The latch of an incubator's glass door needs a fixed catch that also presses the pane onto its seal.

- The datum is the frame's front face, level with the knob's axis. The catch is centred 52 mm left of that axis.
- The knob's bolt is 16 mm wide and 57 mm long from the axis. It swings down from upright to level. At rest its outer face is 17 mm in front of the frame; before that the seal holds it up to 1.5 mm further out.
- The seal pushes the bolt outward with 60 N.
- The frame is 1.5 mm sheet. It has an M4 thread 30 mm below the datum, and a slot 13.4 mm wide and 7.4 mm high, centred 68.5 mm above.
- The outer door's liner comes to 23 mm from the frame. The latch's plate ends 40 mm left of the knob's axis, and the outer door's seal lands 68 mm left of it.
- Ethanol, damp air, 180 °C dry heat.
- 1,500 a year.

The bolt's tip passes under a 13 mm wide catch at about √(57² − 45.5²) = 34 mm above its rest. So the ramp starts at 36 mm, 18.5 mm from the frame, and falls to 17 mm at 8 mm, where the bolt's upper edge comes to rest. Those 1.5 mm press the pane onto its seal.

The catch is a bow, open at the sides for the bolt. Its top stands 22 mm high, 1 mm below the liner. A toe at the upper end goes through the frame's slot and slides up behind the sheet, so one screw at the bottom is enough.

Taken as a beam between screw and toe, it sees 60 × 30 × 70 / 100 = 1,260 N·mm. A section 13 mm wide and 4 mm thick has 35 mm³, which gives 36 MPa. 6082-T6 aluminium yields only above 100 MPa even after long heating at 180 °C, so at about a third of that it hardly creeps.

The bow also gives, and that rules out plastic. The same beam, with 14,000 MPa for cold PPS-GF40, would bend outward by 60 × 30² × 70² / (3 × 14,000 × 69 × 100) = 0.9 mm under a steady 60 N, which is 67 N/mm. But the seal's push falls to nothing over its 1.5 mm, by about 40 N/mm. So the two would settle 1.5 × 40 / (40 + 67) = 0.6 mm further out, with 0.9 mm of press left. At 180 °C, with about 5,000 MPa, the bow would have 24 N/mm and give 1.5 × 40 / (40 + 24) = 0.9 mm: only 0.6 mm of press would be left, and the bow would all but touch the liner, before any creep.

Aluminium of the same outline still has about 60,000 MPa at 180 °C. That makes 67 × 60 / 14 = 287 N/mm, and the bow gives 1.5 × 40 / (40 + 287) = 0.2 mm. The toe's 0.5 mm of play behind the sheet lets it out by up to 0.5 × 30 / 100 = 0.15 mm more at the bolt, and 0.5 × 66 / 100 = 0.3 mm at its top. So at least 1.1 mm of press is left, and 0.5 mm to the liner. The screwed-down foot, which this beam leaves out, stiffens it further.

The whole outline is the section of an extruded profile, so bow and toe need no mould and no draft. The profile is sawn into pieces 13 mm wide, which are deburred. Only the screw hole lies across the profile, and it is drilled. Anodising then keeps the bolt from scouring the ramp; it may craze finely at 180 °C, but the bare alloy bears damp air and ethanol too. With 3 mm for each saw cut, 1,500 a year take 24 m of profile, so one press run lasts for years.

The part in build123d (millimetres):

```python
"""Bolt bracket. The origin is on the frame's front face, level with the knob's axis, in the middle of the catch's width; y points up, z out of the frame."""

from build123d import *

GLASS_Y = -11  # the pane's outer face, 11 in front of the frame: z = 11 here
BOLT_T = 3.7
PLATE_T = 2
PLAY = 0.3
BRACKET_W = 13
BRACKET_SCREW = -30
BRACKET_HOOK = 70
ON = (Align.CENTER, Align.CENTER, Align.MIN)
CUT = Mode.SUBTRACT


def disc(d, z0, z1, mode=Mode.ADD):
    with Locations((0, 0, z0)):
        Cylinder(d / 2, z1 - z0, align=ON, mode=mode)


drilled = True

seat, hook = PLATE_T + PLAY + BOLT_T - GLASS_Y, BRACKET_HOOK
with BuildPart() as part:
    with BuildSketch(Plane.YZ.offset(-BRACKET_W / 2)):
        with BuildLine():
            Polyline((-20, 6), (-20, 0), (-35, 0), (-35, 4), (-24, 4), (-24, 6))
            ThreePointArc((-24, 6), (-19.6, seat - 0.4), (-9, seat + 4))
            Line((-9, seat + 4), (36, seat + 5))
            ThreePointArc((36, seat + 5), (58, seat), (hook + 6, 2))
            Polyline((hook + 6, 2), (hook + 6, 0), (hook + 2, 0), (hook + 2, -2), (hook + 5, -2), (hook + 5, -4.5), (hook - 2, -4.5), (hook - 2, 3))  # the hook
            ThreePointArc((hook - 2, 3), (56, seat - 3.5), (36, seat + 1.5))
            Polyline((36, seat + 1.5), (8, seat), (-9, seat))  # the ramp
            ThreePointArc((-9, seat), (-16.8, seat - 3.2), (-20, 6))
        make_face()
    extrude(amount=BRACKET_W, dir=(1, 0, 0))  # an aluminium profile, sawn to this width
    if drilled:
        with Locations((0, BRACKET_SCREW)):
            disc(4.5, -1, 5, CUT)

result = part.part
```
